- Fixed half of a quick-change payload slide under a drone.
- Datum: rail underside z = 0, up positive; x across; y aft.
- Above: a 2.66 mm tray whose underside is at z = 12, with countersunk M3 holes at (±18, −34) and (±18, 36).
- Payload adapter: dovetail 16 mm wide at z = 0, flanks at 60°, widening to its top at z = 6. It enters from the front and comes home with its ends at y = −55 and y = 38.
- A 5 mm lock shaft crosses at y = −47, z = 6.8, and turns in this part. Its clip and lever need side faces 46 mm apart.
- In front of y = −62 the way must stay free for the adapter.
- Loads: 62 N down from the payload, and 240 N from a spring that presses the adapter down off the shaft.
- Grit, rain, frequent use. 100 a year.

A dovetail needs true flanks and a bore square across them, so the rail is milled from a block of aluminium 6061-T6, 46 × 108 × 12 mm, and anodised.

The groove is 6.1 mm deep and 16.1 mm wide at its mouth, 0.05 mm clear on each side; the spring takes up that play. At the front it flares 1.4 mm a side and its edge is bevelled 1 mm, so the payload finds its way in by feel.

The shaft's bore is 5.03 mm. At z = 6.8 the shaft dips 1.8 mm into the groove, where it can lock the adapter, and 2.7 mm of metal remains above it. A 3 mm pin pressed in at y = 39.5 stops the adapter at y = 38.

Four M3 threads go through the full thickness beside the groove, so the tray's screws come from above and leave the slide clear. The roof also has a 12 × 56 mm window.

CAD program (FreeCAD, mm):

```python
"""Payload rail."""

import FreeCAD as App
import Part
from FreeCAD import Vector
from math import hypot, radians, tan

PRESS = 0.02  # the hole that grips a dowel is reamed this much under
DOVETAIL, DOVETAIL_NECK, DOVETAIL_PLAY = 60, 8, 0.05
DOVETAIL_CUTTER, FLARE, FLARE_L, END_BEVEL = 16, 15, 4.5, 1  # the groove's mouth is 1.4 wider a side
RAIL_W, RAIL_H, RAIL_Y, RAIL_GROOVE, RAIL_SCREWS = 46, 12, (-62, 46), 6.1, (18, (-34, 36))
LOCK_Y = -47
LOCK_Z = 6.8
LOCK_BORE = 5.03
ADAPTER_Y = (-55, 38)
STOP_D = 3


def pair(x, y=0):
    return [(-x, y), (x, y)]


def rounded_block(y, size, radius):
    """A block of the rail's height, centred on (0, y), with rounded upright edges."""
    block = Part.makeBox(size[0], size[1], RAIL_H, Vector(-size[0] / 2, y - size[1] / 2, 0))
    upright = [e for e in block.Edges if e.BoundBox.ZLength > RAIL_H / 2]
    return block.makeFillet(radius, upright)


def punch(shape, points, d):
    for x, y in points:
        shape = shape.cut(Part.makeCylinder(d / 2, RAIL_H, Vector(x, y, 0)))
    return shape


def dovetail(neck_z, height, neck=DOVETAIL_NECK + DOVETAIL_PLAY):
    """Section of a dovetail that widens from neck_z over the given height, up or down."""
    wide = neck + abs(height) / tan(radians(DOVETAIL))
    points = [(-neck, neck_z), (neck, neck_z), (wide, neck_z + height), (-wide, neck_z + height), (-neck, neck_z)]
    return Part.Face(Part.makePolygon([Vector(x, 0, z) for x, z in points]))


def flank_centre(height):
    """How far from a groove's middle the dovetail cutter runs."""
    return DOVETAIL_NECK + DOVETAIL_PLAY + abs(height) / tan(radians(DOVETAIL)) - DOVETAIL_CUTTER / 2


def flares(height, mouth):
    """Where each flank of a groove turns outward to its mouth; a place's -y is the way out."""
    way = 1 if mouth > 0 else -1
    return [
        App.Placement(
            Vector(side * flank_centre(height), mouth - way * FLARE_L, 0),
            App.Rotation(Vector(0, 0, 1), 90 + way * (90 - side * FLARE)),
        )
        for side in (-1, 1)
    ]


def bevel_end(shape, y, z):
    side = hypot(END_BEVEL, END_BEVEL)
    cutter = Part.makeBox(2 * RAIL_W, side, side, Vector(-RAIL_W, -side / 2, -side / 2))
    place = App.Placement(Vector(0, y, z), App.Rotation(Vector(1, 0, 0), 45))
    return shape.cut(cutter.transformed(place.toMatrix()))


def dovetail_groove(shape, height, mouth):
    """A groove along y from z = 0, with a lead-in at the end where its dovetail enters."""
    shape = shape.cut(dovetail(0, height).translated(Vector(0, -100, 0)).extrude(Vector(0, 200, 0)))
    for place in flares(height, mouth):
        section = dovetail(0, height, DOVETAIL_NECK + DOVETAIL_PLAY - flank_centre(height))
        flare = section.extrude(Vector(0, -3 * FLARE_L, 0))
        shape = shape.cut(flare.transformed(place.toMatrix()))
    return bevel_end(shape, mouth, 0)


RAIL_HOLES = [p for y in RAIL_SCREWS[1] for p in pair(RAIL_SCREWS[0], y)]
RAIL_STOP_Y = ADAPTER_Y[1] + STOP_D / 2
RAIL_WINDOW = (12, 56)
WINDOW_Y = -2


def make_payload_rail():
    """The belly dovetail; z = 0 is its underside."""
    rail = rounded_block(sum(RAIL_Y) / 2, (RAIL_W, RAIL_Y[1] - RAIL_Y[0]), 3)
    rail = rail.cut(rounded_block(WINDOW_Y, RAIL_WINDOW, 5))
    rail = punch(rail, RAIL_HOLES, 3)
    rail = punch(rail, [(0, RAIL_STOP_Y)], STOP_D - PRESS)
    rail = dovetail_groove(rail, RAIL_GROOVE, RAIL_Y[0])
    rail = rail.cut(Part.makeCylinder(LOCK_BORE / 2, RAIL_W, Vector(-RAIL_W / 2, LOCK_Y, LOCK_Z), Vector(1, 0, 0)))
    return rail.removeSplitter()


result = make_payload_rail()
Part.show(result)
```
